Our toy T-rex should wave its forearms as it walks, with no drive of their own. Design one that takes its swing from the leg beside it.

A fixed post, a cross 8.9 mm wide made of 2.5 mm strips, stands out of the body through a straight slot in the leg. The leg slides along it by 12.4 mm a turn. On the leg, 15.2 mm above the slot's centre line, is a pivot screw of 2.3 mm. Measured along the slot, the post travels from 6.5 mm on one side of that screw to 5.9 mm on the other.

Between the leg's outer face and a retaining ring of 11.8 mm diameter there are 3.8 mm. Behind the post, a cap sweeps a 21.2 mm radius about a centre 61 mm away. The arm carries only itself. 40,000 a year, fitted by children.

The arm hangs on the leg's screw and the post passes through it lower down, so each stroke of the leg tips it by some 20 degrees either way.

The distance from screw to post is 15.2 mm in mid-stroke and sqrt(15.2² + 6.5²) = 16.5 mm at the end. A close hole would jam. I set the holes 15.9 mm apart and make the post's hole 11.2 mm. The cross measures 9.25 mm over its corners, which leaves almost 1 mm all round where 0.7 mm is needed. The hole is still smaller than the retaining ring.

The pivot hole is 2.6 mm, free on the screw, in a lug of 4.7 mm radius. About 5 mm of wood stands beside the large hole.

One thickness of 2.5 mm plywood, laser cut, weighs about 1 g and leaves 1.3 mm of side room. Below the hole the outline bends forward into a clawed hand, away from the cap.

The model, in build123d:

```python
"""Forearm."""

from build123d import *

PLY = 2.5
CLEAR_D = 2.6
ARM_PIVOT, ARM_LUG_R = 15.9, 4.7
ARM_HOLE_D = 11.2  # loose, because the post's distance from the pivot changes
ARM_OUTLINE = [
    (-ARM_LUG_R, 9.7), [(-ARM_LUG_R, ARM_PIVOT)], [(0, ARM_PIVOT + ARM_LUG_R), (ARM_LUG_R, ARM_PIVOT)], [(ARM_LUG_R, 9.7)],
    [(8.9, 5.8), (10.6, 0), (9.3, -5.8), (7.2, -11), (6.8, -18), (6.9, -25.1)], [(7.7, -26.6), (7.3, -27.9)],
    [(2.6, -30.2), (-2.9, -31.1), (-8.9, -30.2), (-14, -27.7)], [(-18.5, -27.1), (-23.4, -29.6), (-27.4, -34.3), (-29.1, -39.1)],
    [(-27, -42)], [(-29.3, -44.6)], [(-29, -47.4), (-27.9, -49.8)], [(-28.6, -50.7), (-29.6, -50.3)],
    [(-32.2, -43.2), (-32.7, -35.6)], [(-28.8, -28.1), (-23.7, -21.2)], [(-16.5, -22.1), (-10, -21.1), (-5.1, -20.1), (-1.3, -20.2)],
    [(-2.1, -15.7), (-4.5, -11.6), (-8.6, -6.7), (-10.6, 0), (-8.9, 5.8), (-ARM_LUG_R, 9.7)]]


def shape(outline):
    """The face inside an outline of lines, arcs and smooth curves."""
    with BuildSketch() as sketch:
        with BuildLine():
            here = outline[0]
            for run in outline[1:]:
                {1: Line, 2: ThreePointArc}.get(len(run), Spline)(here, *run)
                here = run[-1]
        make_face()
    return sketch.sketch


with BuildPart() as arm:
    with BuildSketch():
        add(shape(ARM_OUTLINE))
        Circle(ARM_HOLE_D / 2, mode=Mode.SUBTRACT)
        with Locations((0, ARM_PIVOT)):
            Circle(CLEAR_D / 2, mode=Mode.SUBTRACT)
    extrude(amount=PLY / 2, both=True)

result = arm.part
```
